This piece turns with the head of an indoor water cannon and carries its pan drive, electronics and covers. It rests on a sleeve with a 47.95 mm spigot, 6 mm high, and four M5 threads on a 76 mm circle at 45°. In mm right and back of the pan axis, it holds a 36 mm motor hanging through at (0, 55) on M5 points at (-28, 46.5), (-23, 70) and (24, 70); two M5 stop posts at (±18.3, -39.7), taking 230 N each; two switches at (±26.4, -56.5), with M2 screws 9.5 apart along lines 13° off straight ahead, adjustable by 1; M4 points for the lid at (±96, ±78) and board bracket at (±62, -60); an M20 gland at (36, 48); a 20 mm grommet at (66, -27). The shell's inner sides lean in 0.75° on their way down, and stand 126.2 out at their level M4 screws, which are at ±52, 18 below the sleeve's face. Needed: 1,500 a year, light.

Almost everything here bolts to one level, so a single flat sheet does the job, and only the shell's sideways screws ask for more. Two wings folded down 25 mm take those. Their outer faces stand at 125.9 mm, which leaves the shell 0.3 mm a side at the screws but, as its sides lean in, only 0.2 mm at the wings' lower edges. A bend half a degree open uses that up, so the wings are to be bent square or a touch inward.

The sheet is 5052, 3 mm thick, 180 mm deep and 252 mm wide over the wings. It bends without cracking at a 4 mm inside radius, and weighs a third of the same sheet in steel. Laser cutting puts every hole in place in one setting, so the stops, switches and motor points need no marking out.

Threads in 3 mm aluminium would be short, so the M5 points for posts and motor, and the shell's M4 points, are holes for pressed-in nuts. The switches sit in slots that let them move 1.2 mm each way. The motor passes a 39 mm hole, with 1.5 mm round it for setting the gears. Pairs of 4 mm holes take cable ties.

CAD program (CadQuery, mm):

```python
"""Chassis."""

import math
import cadquery as cq

PAN_RANGE, PAN_OVER = 182, 1  # each way to the limit switch, and on to the stop
CLEAR = {2: 2.3, 2.5: 2.9, 3: 3.4, 4: 4.5, 5: 5.5}
CLINCH_HOLE = {3: 4.2, 4: 5.4, 5: 6.4}
PLATE = 3.04
PLATE_R = 4
PAN_MOUTH_Z = -180
MOUTH_D = 48
SLEEVE_PCD = 76
SLEEVE_SCREW = 5
MODULE = 1
WHEEL_TEETH = 88
PINION_TEETH = 22
CENTRES = MODULE * (WHEEL_TEETH + PINION_TEETH) / 2
GEARHEAD_D = 36
PIN_D = 5
PIN_R = 33.5
TAB_W = 8
TAB_R = 55
POST_R = 43
POST_SCREW = 5
STOP_D = 8
RING_TURN = PAN_RANGE - 180 + math.degrees(math.asin((TAB_W + PIN_D) / 2 / PIN_R))
SWITCH_HOLES, LEVER_TIP = 9.5, (9, 12.5)  # SS-01GL pattern
SWITCH_TRIP, SWITCH_SLOT = 8.8, 2.4  # a switch trips with its lever this far over its holes, +-0.8; slots set it to the end of the range, and the stop comes 1 mm later
CHASSIS_W, CHASSIS_D, CHASSIS_R, WING_X, WING_W, WING_DROP, WING_R = 232, 180, 12, 125.9, 122, 25, 5
LID_POSTS = [(x, y) for x in (-96, 96) for y in (-78, 78)]
GLAND_AT = (36, 48)
LEAD_HOLE_AT = (66, -27)
GROMMET_HOLE = 20
MOUNT_SCREWS = [(-28, 46.5), (-23, 70), (24, 70)]
CARRIER_SCREWS = [(-62, -60), (62, -60)]
TIE_HOLE = 4
NARROW = 8
FRONT_RUN_Y = -80
CHASSIS_TIES = [((x, FRONT_RUN_Y), 90) for x in (-28, 50)]
SHELL_SCREW_Y = 52
SHELL_SCREW_Z = -198
GLAND_THREAD = 20
sin, cos = (lambda a, f=f: f(math.radians(a)) for f in (math.sin, math.cos))


def bolt_circle(pcd, start=45, count=4):
    return [(pcd / 2 * cos(start + 360 * k / count), pcd / 2 * sin(start + 360 * k / count)) for k in range(count)]


def turned(x, y, angle):
    return (x * cos(angle) - y * sin(angle), x * sin(angle) + y * cos(angle))


STOP_POSTS = [turned(POST_R, way * (TAB_W + STOP_D) / 2, way * (RING_TURN + PAN_OVER) - 90) for way in (1, -1)]


def tie_holes(ties, span):
    return [(x + way * span / 2 * cos(turn), y + way * span / 2 * sin(turn)) for (x, y), turn in ties for way in (-1, 1)]


MOUTH_HOLES = [(MOUTH_D + 0.2, [(0, 0)]), (CLEAR[SLEEVE_SCREW], bolt_circle(SLEEVE_PCD))]
CHASSIS_HOLES = [*MOUTH_HOLES, (CLINCH_HOLE[POST_SCREW], STOP_POSTS + MOUNT_SCREWS), (GEARHEAD_D + 3, [(0, CENTRES)]), (CLEAR[4], LID_POSTS + CARRIER_SCREWS),
                 (GLAND_THREAD + 0.4, [GLAND_AT]), (GROMMET_HOLE, [LEAD_HOLE_AT]), (TIE_HOLE, tie_holes(CHASSIS_TIES, NARROW))]


def switch_slots(way):
    """The slots for one switch, along its lever's travel."""
    x, y = TAB_R - 3 + LEVER_TIP[0], way * (TAB_W / 2 + SWITCH_TRIP)
    return (
        cq.Workplane("XY")
        .transformed(rotate=(0, 0, way * RING_TURN - 90))
        .pushPoints([(x - SWITCH_HOLES / 2, y), (x + SWITCH_HOLES / 2, y)])
        .slot2D(SWITCH_SLOT + CLEAR[2], CLEAR[2], 90)
        .extrude(PLATE)
    )


def make_chassis():
    # the bent sheet with its two wings
    inside = (
        cq.Workplane("XY", origin=(0, 0, -WING_DROP))
        .box(2 * (WING_X - PLATE), WING_W, WING_DROP, centered=(True, True, False))
        .edges("|Y and >Z")
        .fillet(PLATE_R)
    )
    part = (
        cq.Workplane("XY", origin=(0, 0, -WING_DROP))
        .box(2 * WING_X, WING_W, WING_DROP + PLATE, centered=(True, True, False))
        .edges("|Y and >Z")
        .fillet(PLATE_R + PLATE)
        .cut(inside)
        .faces("<Z")
        .edges("|X")
        .fillet(WING_R)
    )

    plate = (
        cq.Workplane("XY")
        .box(CHASSIS_W, CHASSIS_D, PLATE, centered=(True, True, False))
        .edges("|Z")
        .fillet(CHASSIS_R)
    )
    part = part.union(plate)

    for way in (1, -1):
        part = part.cut(switch_slots(way))
    for d, places in CHASSIS_HOLES:
        part = part.cut(cq.Workplane("XY").pushPoints(places).circle(d / 2).extrude(PLATE))

    # shell screws, through both wings
    shell_screws = (
        cq.Workplane("YZ", origin=(-WING_X, 0, 0))
        .pushPoints([(way * SHELL_SCREW_Y, SHELL_SCREW_Z - PAN_MOUTH_Z) for way in (-1, 1)])
        .circle(CLINCH_HOLE[4] / 2)
        .extrude(2 * WING_X)
    )
    return part.cut(shell_screws)


result = make_chassis()
```
